A spraying robot's chassis has two parallel rails of 40 mm square tube, with 330 mm between their inner faces. Design the member that ties them together at five places; 200 are needed a year. A flat deck lies on rails and members alike. All five are to be the same, so each must suit the hardest place, where two wheel-arm pivots hang from its middle, 52 mm below its axis; together they pull down with up to 1.3 kN and push along the robot with about 530 N. The assembled frame passes through an oven and is then used in wet air.

Square tube as high as the rails, 40 × 40 × 2 mm in S235, makes top and bottom flush without packing. Strength is no issue: with welded ends, 1,300 N × 330 mm / 8 is 54 N·m, and the push along the robot adds 22 N·m sideways, about 22 MPa in all. The closed section also takes the twist of 530 N × 52 mm = 28 N·m, which an open channel would resist poorly.

Cut square to 330 mm, the tube is shut at both ends by the rails. Air heated by welding and by the oven needs a way out, so two 6 mm vents are drilled 200 mm apart. They go through the underside only, where they also drain and where water from the deck can't fall in.

The part in CadQuery (millimetres):

```python
"""Cross tube."""

import cadquery as cq

VENT = 6
TUBE, TUBE_WALL = 40, 2
RAIL_X = 185

LENGTH = 2 * RAIL_X - TUBE
BORE = TUBE - 2 * TUBE_WALL


def square_bar(size, r):
    return cq.Workplane("XY").box(LENGTH, size, size).edges("|X").fillet(r)


tube = square_bar(TUBE, 2 * TUBE_WALL).cut(square_bar(BORE, TUBE_WALL))

# Vents through the under wall only
vents = (
    cq.Workplane("XY", origin=(0, 0, -TUBE / 2))
    .pushPoints([(-100, 0), (100, 0)])
    .circle(VENT / 2)
    .extrude(TUBE_WALL)
)

result = tube.cut(vents)
```
